- Four of these take the push of a catapult on a 170 kg unmanned aircraft at 8 g: 13.3 kN, so 3.3 kN each if shared equally.
- Each bears on a fixed 12 mm pin that pushes forward. When the catapult stops, the aircraft must run off the pin freely. Its pusher propeller, 840 mm across, turns about 0.4 m behind the rear pins, and the disc crosses the way of all four.
- It mounts flat on the outside of an upright 4 mm aluminium keel with three 6.6 mm holes, 50 mm apart fore and aft. The middle hole is the datum.
- The belly skin's outer face lies about 24 mm below the datum at the front pair and about 36 mm at the rear pair, where it hangs lower inboard: about 50 mm at 20 mm from the lug. The same piece must serve both.
- It passes the skin in a slot 96 mm long and 12 mm wide.
- Weather, grit and bare metal contact with the pin.
- 48 a year.

One flat profile does the whole job, so it is laser-cut from 6 mm stainless plate and tumbled. Stainless needs no coating that the pin would wear off.

The throat is 14 mm high for the 12 mm pin and opens aft, so the aircraft leaves forwards. Its upper edge is 40 mm below the bolts, about 4 mm clear of the skin at the rear pair. As the skin hangs lower inboard, the pin there must come in from outboard and end flush with the lug's inner face. A lower lip keeps the pin from dropping out.

The lug can't keep the pins out of the propeller: if they stay up, the blades strike them as the aircraft leaves. So the catapult's designer is asked for arms that fold straight down, pins and all, to 450 mm below the rear pair's bolts before the aircraft has run 0.35 m off them; the disc reaches down to 393 mm. Swung aft, the rear pins would meet the disc sooner; swung forward, they would catch the lugs. The arms must stay up for the first 30 mm of that run: the pins clear the lower lips only after 26 mm, and until then folding arms would drag the aircraft down. That leaves a drop of 410 mm while the run grows from 30 to 350 mm. It takes 2 x 0.41 / (√0.70 - √0.06)² = 2.3 times the catapult's own braking, or 23 g if it brakes at 10 g, so the arms must be driven down and the catapult can't stop dead. The same designer is asked for the rear pins that end flush. No aircraft may be launched until the catapult has both.

The pin pushes 47 mm below the bolts. At the neck beside the throat, 25 mm wide, bending gives 3,340 x 7 / 625 = 37 MPa, so unequal sharing is no danger there. The turning moment of 157 N·m goes into the outer bolts, 100 mm apart, as 1.6 kN each. Above the skin the plate spreads to 124 mm to reach them; where it passes the slot it is about 54 mm wide. All corners have 3 mm radii.

The model, in OpenSCAD:

```openscad
// Launch lug.

$fn = 96;

LUG_THICK = 6;
LUG_PITCH = 50;
CORNER_R = 3;
HOLE_D = 6.6;

end = LUG_PITCH + 12;

// Rounds outer and inner corners alike.
module fillet(r) {
    offset(r = -r) offset(r = 2 * r) offset(delta = -r) children();
}

module holes(rows) {
    for (row = rows)
        translate([row[0], row[1]]) circle(d = row[2]);
}

module plate(thick) {
    linear_extrude(height = thick, center = true) children();
}

module lug() {
    difference() {
        fillet(CORNER_R)
            polygon([
                [-end, 14], [-end, -9], [-27, -22], [-27, -46],
                [-8, -62], [24, -62], [24, -54], [-2, -54],
                [-2, -40], [27, -40], [27, -22], [end, -9], [end, 14]
            ]);
        holes([for (k = [-1:1]) [k * LUG_PITCH, 0, HOLE_D]]);
    }
}

plate(LUG_THICK) lug();
```
